A DN40 fire hose hangs from a multicopter by this end piece, which must turn freely under load and drop straight out when released. From the mouth of the socket above, the hole narrows from 37.4 to 32 mm over the first 11.5 mm, then stays 32 mm wide up to 23 mm. A 40 × 60 × 13 mm thrust bearing carries the piece, and the release holds the bearing's underside 18.5 mm below the mouth. The hose's bore is 38 mm, closed by a crimped ferrule 42 mm long. Pull and 20 bar together load the bearing with 2.6 kN, and 4.5 kN if the hose snags. Forty a year, always wet.

Everything here is round, so it is turned from one bar. Free-cutting brass machines easily and can run wet against a seal without a coating.

The collar is 60 mm wide and rests on the bearing. Its underside lies 5.5 mm below the mouth, which leaves exactly the bearing's 13 mm above the release. The bearing's upper ring is pressed onto a 40 mm seat.

Above the collar, a short cone leads to a 31.9 mm stem with one O-ring groove. The stem reaches only 22 mm into the socket, and the cone frees itself at once as it drops, so the piece can't cock and jam.

Below, a 38 mm barb 52 mm long has three grooves for the crimped hose to bite into. A 25 mm water way runs right through. At a groove 527 mm² are left, so even the 4.5 kN of a snag under pressure makes under 9 MPa.

The model, in CadQuery:

```python
"""Hose spigot. Its collar turns on the thrust bearing; both fall with the hose when the release opens."""

import cadquery as cq

WATER_D = 25
SPIGOT_D, SPIGOT_IN, SPIGOT_RING = 37, 22, 14.5  # a short cone, which can't cock as it falls
SEAL_D, SEAL_STEP = 32, 11.5
RACE = (60, 40, 13)
SPIGOT_COLLAR, BARB_L = (RACE[0], 5.5), 52
RACE_Z = -SPIGOT_COLLAR[1] - RACE[2]
HOSE_D, HOSE_BORE = 45, 38  # DN40


def half_section(*points):
    """What is revolved about z, from (diameter, z) pairs."""
    return cq.Workplane("XZ").polyline([(d / 2, z) for d, z in points]).close()


RING_GROOVE = (2.7, 1.6)  # width and depth for a cord of 2
SPIGOT_GROOVE = (SPIGOT_RING, RING_GROOVE[0], SEAL_D - 2 * RING_GROOVE[1])  # level, width, root
SPIGOT_STEM = [(SPIGOT_COLLAR[0], -2), (SPIGOT_COLLAR[0] - 3, -0.5), (SPIGOT_D, -0.5), (SEAL_D - 0.1, SEAL_STEP - 1), (SEAL_D - 0.1, SPIGOT_RING + 3), (SEAL_D - 3, SPIGOT_IN)]
BARB_TOP = RACE_Z - 1
BARB_END = BARB_TOP - BARB_L
SPIGOT_BARB = [(HOSE_BORE - 3, BARB_END), (HOSE_BORE, BARB_END + 5), (HOSE_BORE, BARB_TOP), (RACE[1] - 1, BARB_TOP), (RACE[1] + 0.02, BARB_TOP + 1),
               (RACE[1] + 0.02, -SPIGOT_COLLAR[1]), (SPIGOT_COLLAR[0], -SPIGOT_COLLAR[1])]
BARB_GROOVES = [(BARB_END + z, 3, HOSE_BORE - 2) for z in (14, 24, 34)]

spigot = half_section((WATER_D, BARB_END), *SPIGOT_BARB, *SPIGOT_STEM, (WATER_D, SPIGOT_IN)).revolve(360, (0, 0, 0), (0, 1, 0))
for z, width, root in [SPIGOT_GROOVE, *BARB_GROOVES]:
    groove = cq.Workplane("XY", origin=(0, 0, z - width / 2)).circle(HOSE_D / 2).circle(root / 2).extrude(width)
    spigot = spigot.cut(groove)

result = spigot
```
